Two identical forks, each on its own rail, slide the gears of a small tracked machine's gearbox, 400 forks a year, running in oil. From the rail's axis, the fork sits on a hub with a 27.95 mm spigot and a 44 mm shoulder, and reaches a gear shaft 102 mm away, where it works in a groove 6.95 mm wide and 41 mm across at its bottom, between flanges of 49.5 mm. The other fork's rail is 81.35 mm away, at 66.5 degrees to one side of the line to the gear shaft for one fork and to the other side for its twin; an interlock strip between them needs a rounded contact on each fork 30 mm from its rail, and the hand lever pushes with up to 170 N along the rail.

Everything the fork touches lies in one plane, so it can be a flat plate, laser-cut from 6.35 mm S355 and ready to weld to its hub. In the groove that thickness leaves 0.6 mm of play.

The jaw is 42 mm wide with a round end centred on the gear shaft. It clears the groove's bottom by 0.5 mm and overlaps the flanges by nearly 4 mm over half a turn, so the gear is pushed evenly. The arm narrows to about 32 mm between hub and jaw. At 170 N the plate bends with less than 50 MPa, highest beside the hub.

Noses of 8 mm radius, centred 22 mm from the rail, reach the interlock at 30 mm. Each fork uses only one, but with a nose on both sides the same piece fits either rail.

A 28.2 mm hole takes the hub's spigot and centres the fork for welding. Laser-cut holes in this plate vary by about 0.1 mm either way, so with a 28 mm hole, which leaves only 0.05 mm of play, some forks wouldn't go onto their hubs. At 28.2 mm the play is 0.15 to 0.35 mm; the fork sits less than 0.2 mm off centre, which the jaw's 0.5 mm allows.

The model, in CadQuery:

```python
"""Shift fork. Origin on its rail."""

from math import cos, radians, sin, tan
import cadquery as cq


def polar(radius, angle, centre=(0, 0)):
    return centre[0] + radius * cos(radians(angle)), centre[1] + radius * sin(radians(angle))


RAIL_REACH = 102
RAIL_WAYS = (175, 128)
RAIL_HALF = (RAIL_WAYS[0] - RAIL_WAYS[1]) / 2
NOSE_R = 8
BLADE = 6.35
FORK_HUB = 44


def path(points):
    """The rounded corners of a closed outline, as (start, middle, end) of each arc."""
    corners = []
    for a, b, c in zip(points[-1:] + points[:-1], points, points[1:] + points[:1]):
        here, size = cq.Vector(*b[:2]), b[2]
        back = (cq.Vector(*a[:2]) - here).normalized()
        on = (cq.Vector(*c[:2]) - here).normalized()
        half = back.getAngle(on) / 2
        leg = size / tan(half)
        middle = here + (back + on).normalized() * (size / sin(half) - size)
        corners.append((here + back * leg, middle, here + on * leg))
    return corners


def outline(points, plane="XY"):
    corners = path(points)
    at = corners[0][0]
    sketch = cq.Workplane(plane).moveTo(at.x, at.y)
    for start, middle, end in corners:
        if (start - at).Length > 1e-6:
            sketch = sketch.lineTo(start.x, start.y)
        sketch = sketch.threePointArc((middle.x, middle.y), (end.x, end.y))
        at = end
    return sketch.close()


FORK_OUTLINE = [(-22, -22, 22), (20, -22, 20), (58, -14, 30), (80, -31, 20), (RAIL_REACH + 8, -31, 4), (RAIL_REACH + 8, -21, 2),
    (RAIL_REACH - 21, -21, 21), (RAIL_REACH - 21, 21, 21), (RAIL_REACH + 8, 21, 2), (RAIL_REACH + 8, 31, 4), (80, 31, 20), (58, 14, 30),
    (20, 22, 20), (-22, 22, 22)]

noses = (
    cq.Workplane("XY")
    .pushPoints([polar(FORK_HUB / 2, way * (90 - RAIL_HALF)) for way in (1, -1)])
    .circle(NOSE_R)  # works the interlock
    .extrude(BLADE)
)

fork = (
    outline(FORK_OUTLINE)
    .extrude(BLADE)
    .union(noses)
    .cut(cq.Workplane("XY").circle(14.1).extrude(BLADE))  # goes over the hub's 27.95 spigot even when cut 0.1 small
)

result = fork
```
